This vessel holds the water for a robot's mist maker: at least 40 ml, tap water, sometimes with a little cleaner. It has to stay tight for life, as it is never taken out.

Datum: the wick's axis at floor level. The tank stands over the robot's tray, whose floor is at z 10.9, inside a low locating rim of 69.4 x 31.4 mm with round ends, 3 mm high. Two posts at the ends leave 74.8 mm between them. The polypropylene lid, from which the tank hangs, closes it at z 45.8; its round-ended spigot, 66.7 x 28.7, reaches 2.5 mm down inside. On the axis a coil spring, 7 mm outside and 6.3 inside, stands on the tank's floor and pushes up a wick whose foot is at z 18.5. The wick runs in a tube of the lid, which ends round the spring at z 15.5, 11.2 mm outside and 8.4 inside. The spring works at 5 to 6 mm and must stay centred. We build 100,000 a year.

The joint to the lid decides the material. A polypropylene tank can be welded to a polypropylene lid on a hot plate, with no seal to age, and it stands water and cleaners.

The tank is a round-ended cup, 70 x 32 mm at the rim, with 1.6 mm walls. One degree of draft brings the foot to about 68.8 x 30.8, which drops into the locating rim with 0.3 mm to spare all round. Inside it holds about 55 ml once welded, so the lid's spigot and tube and the wick still leave more than 40.

The weld melts about 1 mm off the rim. The tank then hangs that much clear of the tray, and the spring works at 5 mm instead of 6, within its range.

A small cross on the floor, 5.4 mm wide and 2 high, stands inside the spring and centres it. The foot has a 2 mm radius outside.

The model, in CadQuery:

```python
"""Tank."""

import cadquery as cq

WALL = 2.4  # thickness of the tray's floor
DRAFT = 1
FINE_DRAFT = 0.6  # the cross's ribs
TRAY_Z = 8.5  # the tray's underside
FLOOR_Z = TRAY_Z + WALL
TANK_L = 70
TANK_W = 32
TANK_WALL = 1.6
TANK_Z = 45.8
SPRING_Z = FLOOR_Z + TANK_WALL


def oblong(length, width, z, tip, r):
    return (
        cq.Workplane("XY", origin=(0, 0, z))
        .slot2D(length, width)
        .extrude(tip - z, taper=DRAFT)
        .faces("<Z")
        .edges()
        .fillet(r)
    )


def rib(length, width, root, tip):
    return cq.Workplane("XY", origin=(0, 0, root)).rect(length, width).extrude(tip - root, taper=FINE_DRAFT)


tank = oblong(TANK_L, TANK_W, TANK_Z, FLOOR_Z, 2)
tank = tank.cut(oblong(TANK_L - 2 * TANK_WALL, TANK_W - 2 * TANK_WALL, TANK_Z, SPRING_Z, 0.8))
for length, width in ((2 * 2.7, 1), (1, 2 * 2.7)):  # a cross centres the spring
    tank = tank.union(rib(length, width, SPRING_Z, SPRING_Z + 2))

result = tank
```
